A 3 kg battery, up to 110 mm wide, is strapped on a quadcopter's flat top plate and must not slide when the aircraft tilts or brakes. Eight pads under it give the grip. From the plate's centre they lie lengthwise, centred at x = ±38 and y = ±10 and ±46.5 mm. Slots in the plate must stay open: one along the centreline reaches y = 2.5, and strap slots begin at y = 54. Two windows lie between the rows of pads, from y = ±27 to ±35 and out to x = ±21. Other holes begin at x = 67. Screw heads 5.7 mm across and 1.65 mm high stand at (±61, ±55.5), under the edges of the widest batteries. The pads see dust, sun and -10 to 40 °C, and 8,000 are used a year.

Grip, and a clear gap over the screw heads, are all that this pad has to provide. EPDM rubber grips a battery's wrapping and stands sun and cold. It comes as self-adhesive strip, so a steel-rule die cuts the pad complete in one stroke and no separate glue is needed.

The strip is 2 mm thick, which lifts the battery 0.35 mm clear of the 1.65 mm screw heads before the rubber gives. To close that gap, the straps would have to squeeze the strip by 17.5%. In solid rubber with a modulus of about 3 MPa, over the eight pads' 4,600 mm², that takes some 2,400 N, far more than straps drawn by hand can give. The straps should therefore be drawn tight, since the grip grows with their pull. The strip must be solid rubber: sponge would let the battery down on the screw heads.

The pad is 54 mm long and 13 mm wide at its ends. That leaves 1 mm to the centre slot on one row and 1 mm to the strap slots on the other. The screw heads press about 0.3 mm into the rounded corners of the outer pads, which the rubber allows. The middle narrows to 7 mm, which takes out rubber and leaves most of the area in the two end lobes. All corners are rounded by 5 or 6 mm, so there is no sharp corner to start peeling. The shape is symmetrical, so it can't be stuck on the wrong way round.

The model, in OpenSCAD:

```openscad
// Grip pad.

$fn = 96;

GRIP_T = 2;
GRIP_L = 54;
GRIP_W = 13;
GRIP_WAIST = 7;
GRIP_LOBE = 16;

function xy(c) = [c[0], c[1]];
function unit(v) = v / norm(v);
function reversed(list) = [for (i = [len(list) - 1 : -1 : 0]) list[i]];

// Points of the arc that rounds corner p, between its neighbours a and b.
function corner_arc(a, p, b, radius) =
    let (
        u = unit(a - p),
        v = unit(b - p),
        half_angle = acos(u * v) / 2,
        centre = p + unit(u + v) * radius / sin(half_angle),
        from = p + u * radius / tan(half_angle) - centre,
        start = atan2(from[1], from[0]),
        sweep = -sign(cross(u, v)) * (180 - 2 * half_angle),
        steps = ceil($fn * abs(sweep) / 360)
    )
    [for (i = [0 : steps])
        let (angle = start + sweep * i / steps)
        centre + radius * [cos(angle), sin(angle)]];

// A face through corners [x, y, radius].
module rounded(corners) {
    n = len(corners);
    polygon([
        for (i = [0 : n - 1])
            each corner_arc(
                xy(corners[(i + n - 1) % n]),
                xy(corners[i]),
                xy(corners[(i + 1) % n]),
                corners[i][2]
            )
    ]);
}

// Corners on the left of the x axis, and their images on the right.
function both_sides(half) =
    concat(half, [for (c = reversed(half)) [c[0], -c[1], c[2]]]);

function grip_pad_corners() =
    let (
        end = GRIP_L / 2,
        lobe = GRIP_W / 2,
        waist = GRIP_WAIST / 2,
        quarter = [
            [end, lobe, 5],
            [end - GRIP_LOBE, lobe, 6],
            [end - GRIP_LOBE - 5, waist, 6]
        ]
    )
    both_sides(concat(quarter, [for (c = reversed(quarter)) [-c[0], c[1], c[2]]]));

module pad() {
    linear_extrude(height = GRIP_T)
        rounded(grip_pad_corners());
}

pad();
```
